The end walls of a show rover should look like a spacecraft wrapped in gold insulation. This covering goes on the outside of one wall.

- The wall's flat face is 293.8 mm wide and 307.4 mm high. Its lower corners are notched 24 mm wide and 21 mm high, its upper ones 46 by 14.9 mm.
- Three cable holes of 7 mm lie 284 mm above the lower edge, at the middle and 85 mm to either side. A 4.6 mm slot runs from each to the top edge.
- Each hole holds a rubber grommet whose 9 mm flange must seat on the metal.
- Cables up to 4.5 mm thick are lifted out through the slots when the wall comes off.
- No load. Dry air, some sun, hands. Two a year.

This is only a skin, so I use 0.2 mm polyester film, lacquered gold and glued to the wall. It is laser-cut flat, which needs no tool for two pieces. The outline follows the wall's face, notches included, so film hangs over an edge, where it could be caught and peeled, only at the cable slots: 1.8 mm on each side.

The cable holes are 10 mm. That clears the 9 mm flanges by 0.5 mm all round, and the grommets grip metal instead of film.

Above each hole the film has a slit only 1 mm wide, where the wall's slot is 4.6 mm. The film's edges cover most of that slot, yet bend aside when a cable is lifted out.

The part in build123d (millimetres):

```python
"""End foil."""

from math import atan2, degrees, hypot
from build123d import *

SHEET_GAP = 0.5
FLOOR_Z = 281
TOP_Z = 591
BODY_X, BODY_Y, BODY_MID_Y = 272, 147, 202
PANEL_T = 0.6
FOIL_T = 0.2
PANEL_BEND = 1
PANEL_NOTCH_TOP, PANEL_NOTCH_LOW = (46, 16), (24, 22)  # room for hip housing and hip bracket
PANEL_GLAND_IN = 62
PANEL_GLAND_Z = 566
CORNERS = [(-BODY_X, -BODY_Y), (0, -BODY_MID_Y), (BODY_X, -BODY_Y), (BODY_X, BODY_Y), (0, BODY_MID_Y), (-BODY_X, BODY_Y)]
WALLS = [(Pos((a[0] + b[0]) / 2, (a[1] + b[1]) / 2) * Rot(0, 0, degrees(atan2(b[1] - a[1], b[0] - a[0]))), hypot(b[0] - a[0], b[1] - a[1])) for a, b in zip(CORNERS, CORNERS[1:] + CORNERS[:1])]
END_L = WALLS[2][1]


def panel_glands(length):
    return [side * (length / 2 - PANEL_GLAND_IN) for side in ((-1, 0, 1) if length == END_L else (-1, 1))]


def panel_face(length, bottom, hole, slot):
    """A wall's outline, notched for the hips; y is the height above the ground, and the face's lower edge is y = bottom, here 282."""
    half, top = length / 2 - 0.1, TOP_Z - PANEL_BEND - PANEL_T
    with BuildSketch() as face:
        with Locations((0, bottom)):
            Rectangle(2 * half, top - bottom, align=(Align.CENTER, Align.MIN))
        for z, (wide, high) in ((TOP_Z - SHEET_GAP, PANEL_NOTCH_TOP), (FLOOR_Z, PANEL_NOTCH_LOW)):
            with Locations((-half, z), (half, z)):
                Rectangle(2 * wide, 2 * high, mode=Mode.SUBTRACT)
        with Locations(*((x, PANEL_GLAND_Z) for x in panel_glands(length))):
            Circle(hole / 2, mode=Mode.SUBTRACT)
            Rectangle(slot, TOP_Z - PANEL_GLAND_Z, align=(Align.CENTER, Align.MIN), mode=Mode.SUBTRACT)
    return face.sketch


length = END_L

with BuildPart() as foil:
    extrude(panel_face(length, FLOOR_Z + PANEL_BEND, 10, 1), amount=FOIL_T)

result = foil.part
```
